- Holds a stereo camera module in a mower's sealed camera pod, and spreads its 1 W of heat in still air.
- Datum: y sideways from the middle, v upward, z forward along the lenses, mm. z = 0 is the face of two plastic posts that carry the part.
- Post screws: 4.2 mm, at (±18, -2).
- Module: 25 g, lenses at (±32, 17). They must keep their aim on each other as the pod warms. The back of its board lies on z = 12. Its 2.9 mm thread-forming screws are at (±18, 9) and (±18, 24).
- Room in the pod: y ±47, v from -15 to 28.5. Below v = -10 the sides draw in, to y ±44 at v = -15.
- Dry, but hot in the sun; shaken by rough ground.
- Needed: 20,000 a year.

Two lenses 64 mm apart must not turn against each other, and the heat has nowhere to go but into the pod's air. A metal plate answers both. At this volume it is pressure die cast in A380, with posts and fins in one piece.

The plate is 86 x 37 x 3 mm. Four tapered posts bring the module to z = 12, with cored holes that take the thread-forming screws directly, so nothing is tapped. Two 4.6 mm holes pass the mounting screws.

Ten upright fins, 2.3 mm thick at the root, stand between and beside the posts. They stiffen the plate upward and add surface for the heat. They end at z = 9, which leaves 3 mm of air behind the board. Everything points along z, with 1 to 3° of draft, so the die needs no slides. In straight mounting holes the metal would shrink tight onto the core pins, so these two have 2° of draft, and widen from 4.6 mm at z = 0 to 4.8 mm at z = 3.

The part in CadQuery (millimetres):

```python
"""Camera carrier. Die-cast plate that holds the stereo module and spreads its heat.

X is the brief's y (sideways), Y its v (upward), Z its z (forward); the origin is the same.
"""

import math
import cadquery as cq

WALL = 3
CLEAR = 4.6
POD_SCREW = (18, -2)
CARRIER_U, CARRIER_FINS_Y = 12, (3, 9, 26, 32, 38)
CAMERA_U = 24
CAMERA_SCREWS = [(y, v) for y in (18, -18) for v in (9, 24)]


def tan(degrees):
    return math.tan(math.radians(degrees))


height = CAMERA_U - CARRIER_U

plate = (
    cq.Workplane("XY", origin=(0, 9.5, 0))
    .placeSketch(cq.Sketch().rect(86, 37).vertices().fillet(4))
    .extrude(WALL, taper=3)
)
posts = (
    cq.Workplane("XY", origin=(0, 0, 1))
    .pushPoints(CAMERA_SCREWS)
    .circle(6.6 / 2)
    .extrude(height - 1, taper=2)
)
screw_holes = (
    cq.Workplane("XY", origin=(0, 0, 2))
    .pushPoints(CAMERA_SCREWS)
    .circle(2.6 / 2 - (height - 1) * tan(1))
    .extrude(height - 1, taper=-1)
)
fins = (
    cq.Workplane("XY", origin=(0, 0, 1))
    .pushPoints([(y, 10) for fin in CARRIER_FINS_Y for y in (fin, -fin)])
    .rect(2.4, 32)
    .extrude(height - 4, taper=2)
)
# CLEAR at z = 0, wider toward the fins
pod_holes = (
    cq.Workplane("XY")
    .pushPoints([(y, POD_SCREW[1]) for y in (POD_SCREW[0], -POD_SCREW[0])])
    .circle(CLEAR / 2)
    .extrude(WALL + 1, taper=-2)
)

result = plate.union(posts).cut(screw_holes).union(fins).cut(pod_holes)
```
